Eight small rollers carry a sewer tool along the pipe, each overhung beside a steel web. This part is the journal that a roller turns on. Distances count from the web's face.

- Web: 8 mm thick, hole 13 mm. An M12 screw with a lock nut runs through web and journal, at 40 N m.
- Roller: a bronze bush of 16 mm bore and 16 mm length, its bore chamfered 0.5 mm at both ends, in a hub 28 mm across. The rim starts 4 mm further out than the hub's inner end.
- A plate 6 mm thick lies on the web and reaches under the rim. The rim must clear it by at least 1 mm.
- Outer end: a washer 37 mm across with a 13 mm hole, under the screw's head, keeps the roller on.
- Load: up to 700 N across the axle.
- It runs in sewage and grit, without grease.
- 320 a year, all alike.

The screw must be tight while the roller stays free, so the sleeve is longer than the bush. Its journal measures 16.4 mm for a bush of 16 mm, which leaves 0.4 mm of end play however hard the screw is pulled.

A flange, 24 mm across and 3.5 mm thick, stands against the web. With the rim's own 4 mm it holds the rim 7.5 mm off the web, so 1.5 mm clears the plate.

The journal is 15.94 mm across, and 700 N on 16 × 16 mm is only 2.7 MPa. The clamp is the harder load: 40 N m gives about 16.7 kN, or 320 MPa where the washer bears on the chamfered end face, 15.34 mm over the washer's 13 mm hole. I turn it from 420 stainless, harden it to 48 HRC and grind the journal, so that grit wears the bronze first. No wheel can grind a sharp inner corner, so the journal meets the flange in a radius of 0.3 mm, which the bush's 0.5 mm chamfer clears.

The model, in OpenSCAD:

```openscad
// Axle sleeve.

$fn = 96;

RUN = 0.06;  // play of a shaft in a wet bronze bush
ROLLER_W = 16;
JOURNAL_D = 16;
SLEEVE_FLANGE_D = 24;
SLEEVE_FLANGE = 3.5;
ROLLER_FLOAT = 0.4;
JOURNAL_FILLET = 0.3;  // left by the grinding wheel; the bush's 0.5 mm chamfer clears it
BORE_D = 12.2;
CHAMFER = 0.3;

length = SLEEVE_FLANGE + ROLLER_W + ROLLER_FLOAT;

// What the sleeve is revolved from: its outside, less its bore.
module half_section() {
    flange_r = SLEEVE_FLANGE_D / 2;
    journal_r = (JOURNAL_D - RUN) / 2;
    bore_r = BORE_D / 2;

    polygon([
        [bore_r, 0],
        [flange_r - CHAMFER, 0],
        [flange_r, CHAMFER],
        [flange_r, SLEEVE_FLANGE - CHAMFER],
        [flange_r - CHAMFER, SLEEVE_FLANGE],
        // hollow fillet between flange and journal
        for (i = [0:12])
            let (a = 270 - 90 * i / 12)
            [journal_r + JOURNAL_FILLET * (1 + cos(a)),
             SLEEVE_FLANGE + JOURNAL_FILLET * (1 + sin(a))],
        [journal_r, length - CHAMFER],
        [journal_r - CHAMFER, length],
        [bore_r, length]
    ]);
}

rotate_extrude() half_section();
```
